The visible rear face of a spa robot covers the sealed hull's rear wall, carries the main switch knob and takes knocks when the robot is lifted out; 30,000 are needed a year. Positions are x from the middle, y behind the rear axle and z above the floor: the knob, 41 mm in diameter with an 8 mm stem, turns by 90° about an axis through (0, 49, 64.5) that points rearwards and 30° down, is held by an 11 x 2 mm rubber ring, and has behind the panel a rotor with a 4 mm wide tab reaching to 16.3 mm radius, which must be stopped against a twist of 0.5 N m. Horizontal caps of 12.8 mm diameter pass through at x 74 and x -67.5, z 46, and 4 mm light pipes at x ±29, z 51, while 3.5 mm screws at (±82.5, 43) come up from below through hull ears whose undersides lie at z 75.

The panel is seen and gets knocked, so it is moulded in polycarbonate from a polished tool. The wall is 2 mm thick and leans with the knob. The mould opens along the knob's axis, so bearing, ring groove and openings all form without slides.

Round the knob the panel thickens to a 3 mm disc with an 8.3 mm hole for the stem. A groove in it squeezes the rubber ring from 2 to 1.6 mm, which holds the setting. Behind it, two 3 mm pegs at 14.3 mm radius stop the tab 90° apart. A twist of 0.5 N m puts 35 N on a peg, about 1 mm from its root, or 14 MPa in bending.

A collar surrounds the knob's lower half, with two 2 mm slots that let water out.

Caps and light pipes cross the leaning wall at an angle, so their openings are slots: 17 x 13.8 and 6.6 x 4.6 mm. Two ears, 2.5 mm thick, slide under the hull's ears; their holes are open to the front, so that they too form without slides. The panel goes on from behind before the screws.

A 2 mm thick rib on the inside of each side edge holds the ear against knocks. Without it the ear would join the wall's edge across only 2.3 x 2.5 mm. A knock of 100 N on the knob puts some 40 N on each ear, 4.3 mm from that joint, which would make about 80 MPa in bending, and polycarbonate yields at about 60 MPa. The rib lengthens the joint from 2.3 to 4.8 mm and brings the stress there under 20 MPa. Beside the rib the 2 mm wall takes over, 6.3 mm from the screw: if the rib spreads the pull over only 10 of its 16 mm, the wall bears just under 40 MPa. The rib is drawn along the knob's axis, so it needs no slide, and it stops at z 75, level with the undersides of the hull's ears.

The part in CadQuery (millimetres):

```python
"""Rear panel."""

import math
import cadquery as cq


def slope(angle):
    return math.tan(math.radians(angle))


def polar(centre, radius, angle):
    return centre[0] + radius * math.cos(math.radians(angle)), centre[1] + radius * math.sin(math.radians(angle))


THIN = 2.0
FINE_DRAFT = 0.6
GAP = 0.3
BIG_CLEAR = 3.9
SIDES = (-1, 1)
HULL_X = 85
RIM_Z = 78
RIM_X = 87.8
CORNER_SCREW = (82.5, 43)
CORNER_EAR_THICK = 3
PORT, TEST_PORT = (74, 46), (-67.5, 46)  # x and z of the charge socket and the leak-test port
LAMP, LAMP_D, LAMP_DISH_R = (29, 51), 4, (8.5, 4.6)
PANEL_LEAN, KNOB_AT = 30, (0, 49, 64.5)
PANEL = cq.Plane(origin=KNOB_AT, xDir=(-1, 0, 0), normal=(0, *polar((0, 0), 1, -PANEL_LEAN)))
PANEL_ROWS = [(31, 31.3, 32.2), (88, 61.8, 49)]  # z, y in the middle, y at the sides
PANEL_EAR_X, PANEL_EAR_THICK = 78.2, 2.5
KNOB_R = 20.5
KNOB_HIGH = 9
KNOB_STEM_R = 4
COLLAR_R, SEAT_TOP, RING_SEAT, SEAT_BACK = (26, 22.8), 0.8, -0.4, -2.2
KNOB_STOP_R = 14.3


def lean(depth, angle):
    return abs(depth) * slope(angle)


def both(*places):
    return [(s * x, *rest) for x, *rest in places for s in SIDES]


def rib(x, y, root, tip, plane="XY"):
    """A drafted rib or slot from height root to height tip, where it lies between the limits x and y."""
    wide, long = abs(x[1] - x[0]), abs(y[1] - y[0])
    grow = 2 * lean(tip - root, FINE_DRAFT)
    return (
        cq.Workplane(plane)
        .workplane(offset=root)
        .center(sum(x) / 2, sum(y) / 2)
        .rect(wide + grow, long + grow)
        .workplane(offset=tip - root)
        .rect(wide, long)
        .loft(ruled=True)
    )


def outline(points):
    """A closed polygon; a third number rounds that corner."""
    sketch = cq.Sketch().polygon([p[:2] for p in points + points[:1]])
    for u, v, radius in (p for p in points if len(p) > 2):
        corner = cq.selectors.NearestToPointSelector((u, v, 0))
        sketch = sketch.reset().vertices(corner).fillet(radius)
    return sketch.reset()


def panel_body(inset=0):
    """All that lies in front of the rear panel's face."""
    back = inset / math.cos(math.radians(PANEL_LEAN))
    rows = [
        cq.Workplane("XY", origin=(0, 0, z))
        .moveTo(-RIM_X, edge - back)
        .threePointArc((0, middle - back), (RIM_X, edge - back))
        .lineTo(RIM_X, 0)
        .lineTo(-RIM_X, 0)
        .close()
        .val()
        for z, middle, edge in PANEL_ROWS
    ]
    return cq.Workplane(obj=cq.Solid.makeLoft(rows, True))


def on_panel(x, y, z):
    """Where a point lies, seen square to the panel."""
    local = PANEL.toLocalCoords(cq.Vector(x, y, z))
    return local.x, local.y


def panel_plane(offset=0):
    return cq.Workplane(PANEL).workplane(offset=offset)


KNOB_STOP_ASIDE = math.degrees(math.asin(3.5 / KNOB_STOP_R))
PANEL_EAR_Z = RIM_Z - CORNER_EAR_THICK - PANEL_EAR_THICK

# shallow recesses in the face: two bands and a dish around each lamp
bands = panel_plane().placeSketch(
    *[outline([(s * 29, 1, 1), (s * 29, 8, 1), (s * 71, 4, 1), (s * 66, -1, 1)]) for s in SIDES]
).extrude(20, both=True)
dishes = (
    panel_plane()
    .pushPoints([on_panel(x, 41, z) for x, z in both(LAMP)])
    .circle(LAMP_DISH_R[0])
    .circle(LAMP_DISH_R[1])
    .extrude(20, both=True)
)
band = panel_body(-1).cut(panel_body(0.6)).intersect(bands.union(dishes))

collar = (
    cq.Workplane("XZ")
    .placeSketch(outline([(KNOB_R + 0.4, -1.5), (COLLAR_R[0], -1.5), (COLLAR_R[1], KNOB_HIGH - 0.4, 0.6), (KNOB_R + 0.7, KNOB_HIGH - 0.4)]))
    .revolve(360, (0, 0, 0), (0, 1, 0))
)
lower_half = cq.Workplane(cq.Plane(origin=(0, 1, 0), xDir=(1, 0, 0), normal=(0, 1, 0.05))).rect(80, 80).extrude(-40)
collar = collar.intersect(lower_half)
for x in (-7.5, 7.5):  # drain slots
    collar = collar.cut(rib((x - 1, x + 1), (-30, -15), KNOB_HIGH, 2.5))
flute_high = KNOB_HIGH - 1.5
flute = cq.Solid.makeCone(3, 3 + lean(flute_high, 6), flute_high, cq.Vector(0, -COLLAR_R[0] - 0.4, 1.5), cq.Vector(0, 0, 1))
collar = collar.cut(cq.Workplane(obj=flute))  # index flute

# inside the side edges, as far as the ears' front edge; they lengthen the ears' joints
left_rib, right_rib = [rib((s * (PANEL_EAR_X - THIN), s * (PANEL_EAR_X + 1)), (-9, 9), 0, -11.5, PANEL) for s in SIDES]
above_ears = cq.Workplane("XY", origin=(0, 0, PANEL_EAR_Z + PANEL_EAR_THICK)).rect(200, 200).extrude(20)
edge_ribs = left_rib.union(right_rib).cut(above_ears)

panel = panel_body().cut(panel_body(THIN).cut(edge_ribs)).cut(band)
panel = panel.union(panel_plane(SEAT_BACK).circle(KNOB_R + 2).extrude(SEAT_TOP - SEAT_BACK))
panel = panel.cut(panel_plane(SEAT_TOP).circle(KNOB_R + 1).extrude(5))
panel = panel.cut(panel_plane(SEAT_BACK).circle(KNOB_STOP_R + 3).extrude(-2))
panel = panel.cut(panel_plane(RING_SEAT).circle(7.7).circle(5.3).extrude(SEAT_TOP - RING_SEAT))  # groove of the friction ring
right = [(HULL_X, -32, 1), (HULL_X, -14), (PANEL_EAR_X, -11), (PANEL_EAR_X, 7.5), (PANEL_EAR_X - 1.5, 9), (PANEL_EAR_X - 1.5, 11.5), (57, 14.5), (56, 18.5), (24, 19.6)]
panel = panel.intersect(
    panel_plane().placeSketch(outline(right + [(-u, *rest) for u, *rest in right[::-1]])).extrude(30, both=True)
)
panel = panel.union(cq.Workplane(obj=collar.val().moved(cq.Location(PANEL))))

# slotted ears for the corner screws
x, y = CORNER_SCREW
ear = [(PANEL_EAR_X - 0.4, y - 1), (x - BIG_CLEAR / 2, y - 1), (x - BIG_CLEAR / 2, y + 2.4, 1.8), (x + BIG_CLEAR / 2, y + 2.4, 1.8), (x + BIG_CLEAR / 2, y - 1), (x + 4.4, y - 1), (x + 4.4, y + 6, 3), (PANEL_EAR_X - 0.4, y + 6)]
for s in SIDES:
    panel = panel.union(
        cq.Workplane("XY", origin=(0, 0, PANEL_EAR_Z))
        .placeSketch(outline([(s * u, *rest) for u, *rest in ear]))
        .extrude(PANEL_EAR_THICK)
    )

# the knob's bearing and stops, and the openings for caps and light pipes
panel = panel.cut(panel_plane(SEAT_BACK - 1).circle(KNOB_STEM_R + GAP / 2).extrude(6))
panel = panel.union(
    panel_plane(SEAT_BACK + 0.5)
    .pushPoints([polar((0, 0), KNOB_STOP_R, a) for a in (KNOB_STOP_ASIDE + 180, 90 - KNOB_STOP_ASIDE)])
    .circle(1.5)
    .extrude(-3.3)
)
panel = panel.cut(
    panel_plane()
    .pushPoints([on_panel(x, 36.8, z) for x, z in (PORT, TEST_PORT)])
    .slot2D(17, 13.8, 90)
    .extrude(15, both=True)
)
panel = panel.cut(
    panel_plane()
    .pushPoints([on_panel(x, 40.4, z) for x, z in both(LAMP)])
    .slot2D(6.6, LAMP_D + 0.6, 90)
    .extrude(15, both=True)
)

result = panel
```
